- Holds one motor of a toy quadcopter and plugs into the hub by hand. 400,000 a year, all alike.
- Datum: the motor's axis, +x outward, floor at z = 0.
- Hub socket: mouth at x -22.5, 7.1 x 3.5 mm, floor at z 13.05, tapering 0.6° a side, its roof 6.4 mm long, open behind. Its roof has a 1.9 mm hole at x -26.4 for a latch pip that rises through the arm.
- A canopy hook 1.5 mm wide reaches under the socket's roof, out to x -28.6.
- Motor: 7 x 16.5 mm, top face at z 23.4, inserted from below; it needs cooling air. Two 0.5 mm wires run to the hub.
- A cover closes the underside at z 13.1, with a 1.2 mm screw at x -7. It is 1 mm thick, and its wall round the arm's slot rises to z 14.8.
- A guard's collar clips round the motor housing from below, with two 0.35 mm barbs at ±y, z 18.3.
- Propeller hub starts at z 25.
- Loads: 0.18 N lift; 0.4 J in a drop.

The motor goes in from below and the wires must be laid in, so the arm is a trough open underneath. It then moulds in ABS without slides.

Lift bends the root by only 0.18 x 22.5 = 4 N mm; the drop governs and is to be tested. So the plug keeps a full-width roof, has side webs of 1.8 mm and flares at its root. The beam narrows from 8.9 to 5.9 mm toward the motor, and a gusset ties it to the barrel.

The plug is 7 x 3.4 x 6.3 mm. Four ribs that crush by 0.045 mm take out its play, and unlike top and bottom corners keep it the right way up. A 1.9 mm hole guides the pip, and a notch clears the canopy's hook.

The sleeve's lid stops the can. Four ribs at 6.9 mm grip it, and four slots between them let the sleeve spring and bare the can to the air. The barrel narrows upward by 0.6° and has two notches for the guard's barbs.

The part in build123d (millimetres):

```python
"""Arm."""

import math
from build123d import *

ROTOR_PITCH = 71
ARM_REACH = ROTOR_PITCH / math.sqrt(2)
WALL = 1
PLAY, ROOM = 0.05, 0.1  # a side: where pieces locate, and where they only pass
DRAFT, LEAST_DRAFT = 1, 0.6
SUNK_PILOT = 1
SUNK_L = 3.5
LEAD_IN = 0.2
SEAM_Z = 17.6
SOCKET_MOUTH = 27.7
PIP_AT, PIP_HOLE_D = 23.8, 1.9
HOOK_W = 1.5
ARM_ROOT, ARM_TIP = SOCKET_MOUTH - ARM_REACH, -3
ARM_ROOT_W, ARM_TIP_W = 8.9, 5.9
ARM_LOW, ARM_TIP_TOP = 13.1, 17.15
ARM_SHOULDER, ARM_EDGE, SEAM_GROOVE = 1.8, 0.4, 0.15
ARM_FLOOR = ARM_LOW + WALL
PLUG_W, PLUG_L, PLUG_TOP = 7, 6.3, 16.5
PLUG_CORNERS, PLUG_WEB, WEB_RUN_OUT = (1.1, 0.6), 1.8, 2
PLUG_RIB_R, PLUG_CRUSH, PLUG_RIBS = 0.5, 0.045, (1.4, 2.4, 14.3)  # across its top, across its underside, and up its sides
HOOK_NOTCH = (0.5, HOOK_W + 0.7)
PIP_X = PIP_AT - ARM_REACH
SLOT_ENDS = [(-20.2, 1.45), (-10.4, 1.2)]
SLOT_RIM = 0.35
SLOT_WALL, SLOT_SPLIT, SLOT_RELIEF, CHANNEL_TOP = 0.65, 14.8, 0.25, 15.4
ARM_SCREW_X, ARM_BOSS_D = -7, 2.8
GUSSET = [(-9, 17.2), (-7.6, 17.6), (-6.2, 18.3), (-4.8, 19.3)]
GUSSET_CREST, GUSSET_FOOT, ARM_BLEND = 0.9, 3.4, 0.8
BARREL_R, BARREL_TOP = 5.2, 19.4
BORE_STEP = 17.3
SLEEVE_R, SLEEVE_TOP, SLEEVE_HOLE_D = 4.6, 24.4, 3.8
SLEEVE_SLOT_W, SLEEVE_SLOT_R = 1.9, 2.9
MOTOR_D = 7
MOTOR_GRIP = 0.1
CRUSH_RIB = (0.8, 2.9)
MOTOR_TOP = SLEEVE_TOP - WALL
CATCH_W, CATCH_DEPTH, CATCH_Z = 2, 0.35, 18.3  # two barbs in the collar lie in notches of the barrel


def arch(x, width, low, high, top_r, low_r=0):
    """The section of the arm, its plug or its channel at x: upright sides and round shoulders."""
    with BuildSketch(Plane.YZ.offset(x)) as section:
        with Locations((0, (low + high) / 2)):
            Rectangle(width, high - low)
        fillet(section.vertices().group_by(Axis.Y)[-1], top_r)
        if low_r:
            fillet(section.vertices().group_by(Axis.Y)[0], low_r)
    return section.sketch


def outline(plane, *points):
    """A polygon on a plane."""
    with BuildSketch(plane) as shape:
        with BuildLine():
            Polyline(*points, close=True)
        make_face()
    return shape.sketch


def lean(height, degrees=DRAFT):
    return height * math.tan(math.radians(degrees))


def arm_width(x):
    return ARM_ROOT_W + (ARM_TIP_W - ARM_ROOT_W) * (x - ARM_ROOT) / (ARM_TIP - ARM_ROOT)


def arm_top(x):
    return SEAM_Z + (ARM_TIP_TOP - SEAM_Z) * (x - ARM_ROOT) / (ARM_TIP - ARM_ROOT)


def plug_section(x, depth, more=0):
    """The section of an arm's plug at that depth in its socket, grown by so much a side."""
    more -= lean(depth, LEAST_DRAFT)
    return arch(x, PLUG_W + 2 * more, ARM_LOW - more, PLUG_TOP + more, *[r + more for r in PLUG_CORNERS])


def barrel_radius(z):
    """The barrel and the guard's collar meet on this slim taper."""
    return BARREL_R - lean(z - ARM_LOW, LEAST_DRAFT)


def arm_slot(z, more=0):
    """The slot through the arm, or the outside of its wall."""
    (x0, r0), (x1, r1) = ((x, r + more) for x, r in SLOT_ENDS)
    sine = (r0 - r1) / (x1 - x0)
    cosine = math.sqrt(1 - sine**2)
    a, b = (x0 + r0 * sine, r0 * cosine), (x1 + r1 * sine, r1 * cosine)
    with BuildSketch(Plane.XY.offset(z)) as slot:
        with BuildLine():
            Line(a, b)
            ThreePointArc(b, (x1 + r1, 0), (b[0], -b[1]))
            Line((b[0], -b[1]), (a[0], -a[1]))
            ThreePointArc((a[0], -a[1]), (x0 - r0, 0), a)
        make_face()
    return slot.sketch


ON_FLOOR = (Align.CENTER, Align.CENTER, Align.MIN)


def sleeve_slots():
    """Four slots that let the sleeve spring and cool the motor."""
    with BuildPart() as slot:
        with BuildSketch(Plane.XY.offset(SLEEVE_TOP)):
            with Locations((SLEEVE_SLOT_R, 0)):
                RectangleRounded(3, SLEEVE_SLOT_W + 0.2, 0.6, align=(Align.MIN, Align.CENTER))
        with BuildSketch(Plane.XY.offset(BARREL_TOP)):
            with Locations((SLEEVE_SLOT_R + 0.3, 0)):
                RectangleRounded(2.7, SLEEVE_SLOT_W - 0.2, 0.4, align=(Align.MIN, Align.CENTER))
        loft()
    with BuildPart() as slots:
        with PolarLocations(0, 4, 45):
            add(slot.part)
    return slots.part


def plug_ribs():
    """Four ribs spring the socket's roof and floor, and two touch its sides, so that the arm sits without play."""
    top_y, low_y, side_z = PLUG_RIBS
    with BuildPart() as ribs:
        for side in (-1, 1):
            for y, z, out_y, out_z, crush in ((top_y, PLUG_TOP, 0, 1, PLUG_CRUSH), (low_y, ARM_LOW, 0, -1, PLUG_CRUSH), (PLUG_W / 2, side_z, 1, 0, 0)):
                for depth, proud in ((PLUG_L - 0.3, -0.15), (PLUG_L - 1, PLAY + crush), (2 * LEAD_IN, PLAY + crush)):
                    out = proud - PLUG_RIB_R - lean(depth, LEAST_DRAFT)
                    with BuildSketch(Plane.YZ.offset(ARM_ROOT - depth)):
                        with Locations((side * (y + out * out_y), z + out * out_z)):
                            Circle(PLUG_RIB_R)
                loft(ruled=True)
    return ribs.part


def channel_widths():
    """Along the arm: the plug's two webs run out into its walls."""
    between_webs = PLUG_W - 2 * PLUG_WEB
    return [(ARM_ROOT - PLUG_L, between_webs), (ARM_ROOT, between_webs), *[(x, arm_width(x) - 2 * WALL) for x in (ARM_ROOT + WEB_RUN_OUT, ARM_TIP)]]


def arm_room():
    """The channel for the motor's wires and the bore for the motor, open underneath."""
    bore, grip, wide = MOTOR_D / 2 + PLAY, (MOTOR_D - MOTOR_GRIP) / 2, BARREL_R - WALL
    rib_w, rib_l = CRUSH_RIB
    with BuildPart() as rib:  # the can crushes one on each finger of the sleeve; it has a lead-in and no draft
        extrude(outline(Plane.XZ, (grip, MOTOR_TOP), (grip, MOTOR_TOP - rib_l), (bore + 0.2, MOTOR_TOP - rib_l - 1.5), (bore + 0.2, MOTOR_TOP)), rib_w / 2, both=True)
    with BuildPart() as slot_wall:  # only its end toward the hub meets the cover, so that the screw can't pry the latch open
        extrude(arm_slot(SLOT_SPLIT, SLOT_WALL), CHANNEL_TOP - SLOT_SPLIT)
        extrude(outline(Plane.XZ, (SLOT_ENDS[0][0], SLOT_SPLIT), (ARM_SCREW_X, SLOT_SPLIT), (ARM_SCREW_X, SLOT_SPLIT + SLOT_RELIEF)), ARM_ROOT_W / 2, both=True, mode=Mode.SUBTRACT)
    with BuildPart() as room:
        loft([arch(x, width, ARM_LOW - 0.2, CHANNEL_TOP, 0.2) for x, width in channel_widths()], ruled=True)
        add(slot_wall.part, mode=Mode.SUBTRACT)
        revolve(outline(Plane.XZ, (0, ARM_LOW), (wide, ARM_LOW), (wide - lean(BORE_STEP - ARM_LOW), BORE_STEP), (bore + 0.35, BORE_STEP),
                        (bore + lean(MOTOR_TOP - BORE_STEP - 0.4, LEAST_DRAFT), BORE_STEP + 0.4), (bore, MOTOR_TOP), (0, MOTOR_TOP)), Axis.Z)
        with PolarLocations(0, 4):
            add(rib.part, mode=Mode.SUBTRACT)
        with Locations((ARM_SCREW_X, 0, ARM_FLOOR)):
            Cylinder(ARM_BOSS_D / 2, SEAM_Z - ARM_FLOOR, align=ON_FLOOR, mode=Mode.SUBTRACT)
            Cylinder(SUNK_PILOT / 2, SUNK_L - WALL + 0.5, align=ON_FLOOR)
            Cone(SUNK_PILOT / 2 + LEAD_IN, SUNK_PILOT / 2, LEAD_IN, align=ON_FLOOR)
    return room.part


with BuildPart() as arm:
    with BuildSketch(Plane.XZ) as pod:
        with BuildLine():
            low = ARM_LOW - 2 * ARM_BLEND
            Polyline((0, low), (barrel_radius(low), low), (barrel_radius(BARREL_TOP), BARREL_TOP), (SLEEVE_R, BARREL_TOP), (SLEEVE_R - lean(SLEEVE_TOP - BARREL_TOP, LEAST_DRAFT), SLEEVE_TOP), (0, SLEEVE_TOP), close=True)
        make_face()
        fillet([v for v in pod.vertices() if v.X > SLEEVE_R + 0.1 and v.Y > ARM_FLOOR or v.X > 1 and v.Y > MOTOR_TOP], 0.35)
    revolve(axis=Axis.Z)
    # the beam, with a groove at its seam, blends into the barrel
    loft([arch(x, arm_width(x) - 2 * less, ARM_LOW, arm_top(x) - less, ARM_SHOULDER - less, ARM_EDGE) for x, less in ((ARM_ROOT, SEAM_GROOVE), (ARM_ROOT + SEAM_GROOVE, 0), (ARM_TIP, 0))], ruled=True)
    fillet(arm.edges(Select.NEW), ARM_BLEND)
    # the gusset between the arm's back and the barrel
    loft([outline(Plane.YZ.offset(x), (-GUSSET_FOOT / 2, PLUG_TOP), (GUSSET_FOOT / 2, PLUG_TOP), (GUSSET_CREST / 2, z), (-GUSSET_CREST / 2, z)) for x, z in GUSSET])
    # the plug, with a lead-in at its end and a flare at its root; its unlike corners key it
    loft([plug_section(ARM_ROOT - depth, depth, more) for depth, more in ((PLUG_L, -0.2), (PLUG_L - 0.5, 0), (2 * LEAD_IN, 0), (0, LEAD_IN))], ruled=True)
    split(bisect_by=Plane.XY.offset(ARM_LOW), keep=Keep.TOP)
    add(plug_ribs())
    add(arm_room(), mode=Mode.SUBTRACT)
    # the pip's guide, which takes its pull and leaves it room to swing as it dips, and a notch for the canopy's hook
    with Locations((PIP_X, 0, CHANNEL_TOP)):
        Cylinder(PIP_HOLE_D / 2, SEAM_Z - CHANNEL_TOP, align=ON_FLOOR, mode=Mode.SUBTRACT)
    with Locations((ARM_ROOT - PLUG_L, 0, CHANNEL_TOP)):
        Box(*HOOK_NOTCH, SEAM_Z - CHANNEL_TOP, align=(Align.MIN, Align.CENTER, Align.MIN), mode=Mode.SUBTRACT)
    add(sleeve_slots(), mode=Mode.SUBTRACT)
    loft([arm_slot(z, more) for z, more in ((SLOT_SPLIT, 0), (ARM_TIP_TOP - 0.2, 0), (SEAM_Z + 0.1, SLOT_RIM + 0.15))], ruled=True, mode=Mode.SUBTRACT)
    with Locations((0, 0, MOTOR_TOP)):
        Cylinder(SLEEVE_HOLE_D / 2, WALL, align=ON_FLOOR, mode=Mode.SUBTRACT)
    # notches for the guard's barbs
    with Locations((0, 0, CATCH_Z)), PolarLocations(barrel_radius(CATCH_Z) - CATCH_DEPTH - ROOM, 2, 90):
        Box(1, CATCH_W + 0.6, BARREL_TOP - CATCH_Z, align=(Align.MIN, Align.CENTER, Align.MIN), mode=Mode.SUBTRACT)

result = arm.part
```
